Behind the worm of a gear reducer, the case needs a closure that also takes the worm's thrust: up to 1.6 kN outward, through a bearing cup. Datum is the case's rear face, on the worm's axis.

The case's bore is 52.01. A 0.5 mm shim ring, 42 x 52, lies on the cup's back, and its outer side is at 9 mm depth. The worm's end turns at 8 mm depth. Four M8 threads, 14 deep, lie 28 to each side and 25 above and below the axis. The end face is 94 wide and reaches 46.5 above the axis.

The fitter must be able to set the oil level here: oil should just touch the worm's thread, whose lowest point is 16.8 below the axis. The opening takes a 3/8 pipe plug. Oil may reach 100 °C and must not leak. Make 2,000 a year.

Thrust, sealing and oil level meet in one small disc. Grey iron, sand-cast and turned on both sides, does all three; it is then drilled, tapped and painted.

The spigot is 51.96 across and 9 long, so its end ring lands on the shim and holds the cup. Its groove leaves 1.6 mm for a 2 mm O-ring, a squeeze of 20%. An as-cast pocket about 42 across and 6 deep clears the turning worm by 5 mm.

Outside, the disc is 78 across and 7 thick, with four 18 mm ears only where the bolts need them. Each bolt carries 0.4 kN of thrust at worst.

The level port is centred 8 below the axis, which puts its lower edge about 16 below: oil that runs out there has just reached the thread. The web behind it is 10 thick, enough for the plug's thread.

The part in FreeCAD (millimetres):

```python
"""Rear cap."""

import math

import FreeCAD as App
import Part
from FreeCAD import Vector

DRAFT = 2
COVER_BORE = 108
FRONT_BORE = 62
REAR_BORE = 52
PORT_D = 16.66
SPIGOT_LENGTH = 9
GLAND_DEPTH = 1.6
GLAND_WIDTH = 2.8
GLAND_Z = -4
SPIGOT_PLAY = {COVER_BORE: 0.1, FRONT_BORE: 0.04, REAR_BORE: 0.04}
BOLT_HOLE = 9
CAP_D, CAP_T, EAR_D, CAP_BOLT_Y, CAP_BOLT_Z = 78, 7, 18, 28, 25
EAR_FILLET = 8
CAP_POCKET_D, CAP_POCKET_Z = 42, -3
LEVEL_DROP = 8  # oil stands up to the level port in the cap, so the worm's thread, lowest rollers and seal lip dip in it
LEVEL_PORT = (0, -LEVEL_DROP)

Z_AXIS = Vector(0, 0, 1)


def corners(x, y):
    return [(x, y), (-x, y), (-x, -y), (x, -y)]


CAP_HOLES = corners(CAP_BOLT_Y, CAP_BOLT_Z)


def section(*points):
    """A half section through the z axis, from its corners as (diameter, z)."""
    corner_points = [Vector(d / 2, 0, z) for d, z in points]
    return Part.Face(Part.makePolygon(corner_points + corner_points[:1]))


def spigot(bore):
    """The corners of a spigot with its O-ring groove, from the joint face to its end."""
    d, root = bore - SPIGOT_PLAY[bore], bore - 2 * GLAND_DEPTH
    top, low = GLAND_Z + GLAND_WIDTH / 2, GLAND_Z - GLAND_WIDTH / 2
    return [(d, 0), (d, top), (root, top), (root, low), (d, low), (d, 0.5 - SPIGOT_LENGTH), (d - 1, -SPIGOT_LENGTH)]


def edges_at(shape, z):
    """The edges of a shape that lie at height z."""
    return [e for e in shape.Edges if all(abs(v.Z - z) < 1e-6 for v in e.Vertexes)]


def drafted_side(centre, bottom_r, top_r, start, sweep):
    """A conical side of the cap, from the angle start, in radians."""
    ray = Vector(math.cos(start), math.sin(start), 0)
    slant = Part.LineSegment(centre + ray * bottom_r, centre + ray * top_r + Z_AXIS * CAP_T)
    return slant.toShape().revolve(centre, Z_AXIS, math.degrees(sweep))


def cap_plate():
    """A disc with four ears, blended by arcs that are tangent to both."""
    disc_r, ear_r = CAP_D / 2, EAR_D / 2
    ear_distance = math.hypot(CAP_BOLT_Y, CAP_BOLT_Z)
    to_disc, to_ear = disc_r + EAR_FILLET, ear_r + EAR_FILLET  # from the fillet's centre
    spread = math.acos((to_disc**2 + ear_distance**2 - to_ear**2) / (2 * to_disc * ear_distance))
    bend = math.acos((to_disc**2 + to_ear**2 - ear_distance**2) / (2 * to_disc * to_ear))  # along each fillet
    half_ear = spread + bend
    inset = CAP_T * math.tan(math.radians(DRAFT))

    sides = []
    for (x, y), (next_x, next_y) in zip(CAP_HOLES, CAP_HOLES[1:] + CAP_HOLES[:1]):
        angle = math.atan2(y, x)
        before, after = [
            Vector(to_disc * math.cos(a), to_disc * math.sin(a), 0) for a in (angle - spread, angle + spread)
        ]
        gap = (math.atan2(next_y, next_x) - angle) % (2 * math.pi) - 2 * spread
        sides += [
            drafted_side(before, EAR_FILLET, EAR_FILLET + inset, angle - half_ear + math.pi, bend),
            drafted_side(Vector(x, y, 0), ear_r, ear_r - inset, angle - half_ear, 2 * half_ear),
            drafted_side(after, EAR_FILLET, EAR_FILLET + inset, angle + spread + math.pi, bend),
            drafted_side(Vector(0, 0, 0), disc_r, disc_r - inset, angle + spread, gap),
        ]

    ends = []
    for z in (0, CAP_T):
        rim = [edge for side in sides for edge in edges_at(side, z)]
        ends.append(Part.Face(Part.Wire(rim)))
    return Part.makeSolid(Part.Shell(sides + ends))


def cap_pocket():
    """As cast, over the worm's end"""
    low = -2 * SPIGOT_LENGTH
    pocket = Part.makeCone(
        (CAP_POCKET_D + 1) / 2, (CAP_POCKET_D - 1) / 2, CAP_POCKET_Z - low, Vector(0, 0, low)
    )
    return pocket.makeFillet(3, edges_at(pocket, CAP_POCKET_Z))


def through_hole(d, x, y):
    return Part.makeCylinder(d / 2, 4 * SPIGOT_LENGTH, Vector(x, y, -2 * SPIGOT_LENGTH))


rear_spigot = section((0, 0), *spigot(REAR_BORE), (0, -SPIGOT_LENGTH)).revolve(Vector(0, 0, 0), Z_AXIS, 360)

cap = cap_plate().fuse(rear_spigot).cut(cap_pocket())
for x, y in CAP_HOLES:
    cap = cap.cut(through_hole(BOLT_HOLE, x, y))
cap = cap.cut(through_hole(PORT_D, *LEVEL_PORT))

result = cap
Part.show(result)
```
